Hollow motor shaft of a robot joint. Positions run along the axis from the wave generator's outer face.

- A 17 mm wire tube passes through, turning separately.
- -7 to 0: land for a 22 mm shaft seal.
- 0 to 32: wave generator, 25 mm bore with a flat 1 mm deep.
- 34 to 38: lip of a 25 mm seal.
- 40 to 47 and 72 to 79: 6805 bearings, 25 mm bore, inner rings 28.8 outside, located from between.
- 48 to 71: magnet ring, 47 mm bore, bonded.
- 84 to 90.5: brake stack for a 24 mm shaft, keyed by a 1 mm flat; then a 24 x 1.2 circlip.
- 91.7 to 96.7: encoder ring on the same flat.
- 6 N m peak, 2,000 rpm.

The wire tube sets the bore: 19 mm leaves 1 mm all round. Outside, 25 mm bearings leave a 3 mm wall, with 2 mm under the wave generator's flat and 1.5 under the brake's. At 6 N m that sees about 5 MPa, so plain C45 is ample. It is softer than seal makers advise, so wear under the lips is to be tested.

Everything grows toward the middle, so parts slide on from both ends. The magnet seat is 46.94 mm, leaving 0.03 for the adhesive. A 28 mm shoulder on each side of it meets the bearing's inner ring and stays clear of the outer one.

Beyond the rear bearing the shaft steps down to 24 mm, and that step carries the brake stack. The circlip's groove is 22.9 mm in diameter.

It is turned from bar and gets two milled flats. Both journals and the 22 mm land are ground in one set-up, so bearings and seals share an axis.

CAD program (FreeCAD, mm):

```python
"""Large rotor shaft. The wave generator's outer face, from which the brief measures, lies at z = -82; z runs toward the brake."""

import FreeCAD as App
import Part
from FreeCAD import Vector


class Size:
    """A joint size. z runs along the axis toward the cap, from where the neck's axis (x) crosses it."""

    def __init__(self, front, reducer, stator, hub_r):
        self.front = front  # to the face that the reducer closes
        self.reducer = reducer  # outside radius, length, radius of the output bearing and of the flexspline
        self.stator = stator  # outside radius, bore radius, length
        self.hub_r = hub_r  # seat of the magnet ring

    @property
    def shield(self):
        return self.reducer[1] - self.front

    @property
    def web(self):
        return self.shield + SHIELD_T + self.stator[2] + 2 * MOTOR_GAP + JOINT_WEB_T


LARGE = Size(86, (71, 42, 60, 41), (57.5, 38, 28), 23.5)
SHIELD_T = 4
MOTOR_GAP = 1
JOINT_WEB_T = 9
BEARING = (25, 37, 7)
BEARING_LIP = 2
SHAFT_BORE, SHAFT_TAIL_D, SHAFT_FLAT, WAVE_IN = 19, 24, 1, 4
OUTPUT_SEAL, SHIELD_SEAL, SEAL_LAND = (22, 28, 4), (25, 32, 4), 7  # shaft seals at both ends of the reducer's grease
STAR_UP = 3
STAR_T = 2.5
FRICTION_WASHER = (31, 1)
BRAKE_SPRING_H = 2
CIRCLIP = (22.9, 1.2)
STAR_Z = STAR_UP + FRICTION_WASHER[1]
CIRCLIP_Z = STAR_Z + STAR_T + FRICTION_WASHER[1] + BRAKE_SPRING_H
RING_H = 5


def section(points):
    """Half of a turned piece: corners (radius, z) or (radius, z, r): a negative r chamfers the corner."""
    corners = []
    for before, here, after in zip([points[-1], *points[:-1]], points, [*points[1:], points[0]]):
        p = Vector(here[0], 0, here[1])
        if len(here) == 2:
            corners.append(p)
            continue
        for other in (before, after):
            along = Vector(other[0], 0, other[1]) - p
            along.normalize()
            corners.append(p + along * -here[2])
    return Part.Face(Part.makePolygon([*corners, corners[0]]))


def ring(inner, outer, z0, z1):
    return section([(inner, z0), (outer, z0), (outer, z1), (inner, z1)])


def shaft_stations(s):
    """Along the rotor shaft: the wave generator's end, the two bearing shoulders, the brake's shoulder, the circlip's groove, its tail."""
    groove = s.web + CIRCLIP_Z
    return WAVE_IN - s.front, s.shield + BEARING_LIP + BEARING[2], s.web - JOINT_WEB_T, s.web + STAR_UP, groove, groove + CIRCLIP[1] + RING_H


def wave_length(s):
    return s.reducer[1] - WAVE_IN - SHIELD_SEAL[2] - 2


def rotor_outline(s):
    nose_z, front, rear, star, _, tail = shaft_stations(s)
    bore, land, journal, step, end = SHAFT_BORE / 2, OUTPUT_SEAL[0] / 2, BEARING[0] / 2 + 0.005, 14, SHAFT_TAIL_D / 2
    return section([(bore, nose_z - SEAL_LAND, -0.3), (land, nose_z - SEAL_LAND, -0.5), (land, nose_z), (journal, nose_z, -0.5), (journal, front), (step, front), (step, front + 1), (s.hub_r - 0.03, front + 1, -0.3),
                    (s.hub_r - 0.03, rear - 1, -0.3), (step, rear - 1), (step, rear), (journal, rear), (journal, star), (end, star), (end, tail, -0.5), (bore, tail, -0.3)])


s = LARGE

nose_z, _, _, star, groove, tail = shaft_stations(s)
shaft = rotor_outline(s).revolve(Vector(0, 0, 0), Vector(0, 0, 1), 360)
shaft = shaft.cut(ring(CIRCLIP[0] / 2, SHAFT_TAIL_D, groove - 0.1, groove + CIRCLIP[1]).revolve(Vector(0, 0, 0), Vector(0, 0, 1), 360))
# flat for the wave generator
shaft = shaft.cut(Part.makeBox(5, 20, wave_length(s), Vector(BEARING[0] / 2 + 0.005 - SHAFT_FLAT, -10, nose_z)))
# flat for the friction washers and the encoder ring
shaft = shaft.cut(Part.makeBox(5, 20, tail - star, Vector(SHAFT_TAIL_D / 2 - SHAFT_FLAT, -10, star)))

result = shaft.removeSplitter()
Part.show(result)
```
